Each drive wheel of a 102 kg indoor sweeping robot is a hub motor on a fixed axle, and this part seats that axle under the steel chassis plate. Measured from the axle's centre line, the plate's underside is 18 mm above; the axle is 20 mm round with level flats 17 mm apart, and 50 mm of it is free between its end and the wheel; a steel cap presses on the lower flat, drawn up by four M8 bolts of 15 kN each, which stand 10 mm to either side along the axle and 17 mm to either side across it and run on into the plate. The axle must not turn under 25 N m of motor torque, in dry and dusty rooms, and 4,800 pieces are needed a year.

The shape is the same all along the axle, so I extrude the section in 6063-T6, saw it 40 mm long and drill four 9 mm holes. Nothing needs milling.

A channel 20.4 mm wide takes the axle, and its roof bears on the upper flat. That flat is 2 x √(10² − 8.5²) = 10.5 mm wide, so the bolts' 60 kN press on it with 60,000 / (10.5 x 40) = 143 MPa. This is under the alloy's proof strength of about 160 MPa at this thickness, but it leaves no room for overtightening.

The flat would begin to lift at 60,000 x 10.5 / 6 = 105 N m, four times the motor's peak. The legs end 7.5 mm below the centre line, 1 mm short of the cap, so the bolts squeeze the axle and not the legs.

CAD program (CadQuery, mm):

```python
"""Axle saddle. Holds a hub motor's axle, which lies along x, against the chassis; sawn from an extrusion."""

import cadquery as cq

CHASSIS_Z0 = 118
WHEEL_D = 200
AXLE_D = 20
AXLE_FLATS = 17
CLAMP_L = 40
CLAMP_W = 52
CLAMP_BOLTS = [(x, y) for x in (-10, 10) for y in (-17, 17)]

CLEARANCE = {3: 3.4, 3.5: 4, 4: 4.5, 5: 5.5, 6: 6.6, 8: 9}  # ISO 273, medium
WHEEL_Z = WHEEL_D / 2
SADDLE_H = CHASSIS_Z0 - WHEEL_Z
SADDLE_HALF = [(AXLE_D / 2 + 0.2, AXLE_FLATS / 2), (AXLE_D / 2 + 0.2, 1 - AXLE_FLATS / 2), (CLAMP_W / 2, 1 - AXLE_FLATS / 2), (CLAMP_W / 2, SADDLE_H - 1), (CLAMP_W / 2 - 1, SADDLE_H)]
SADDLE_SECTION = SADDLE_HALF + [(-y, z) for y, z in SADDLE_HALF[::-1]]

saddle = (
    cq.Workplane("YZ")
    .polyline(SADDLE_SECTION)
    .close()
    .extrude(CLAMP_L / 2, both=True)
    .faces(">Z")
    .workplane(origin=(0, 0, 0))
    .pushPoints(CLAMP_BOLTS)
    .hole(CLEARANCE[8])
)

result = saddle
```
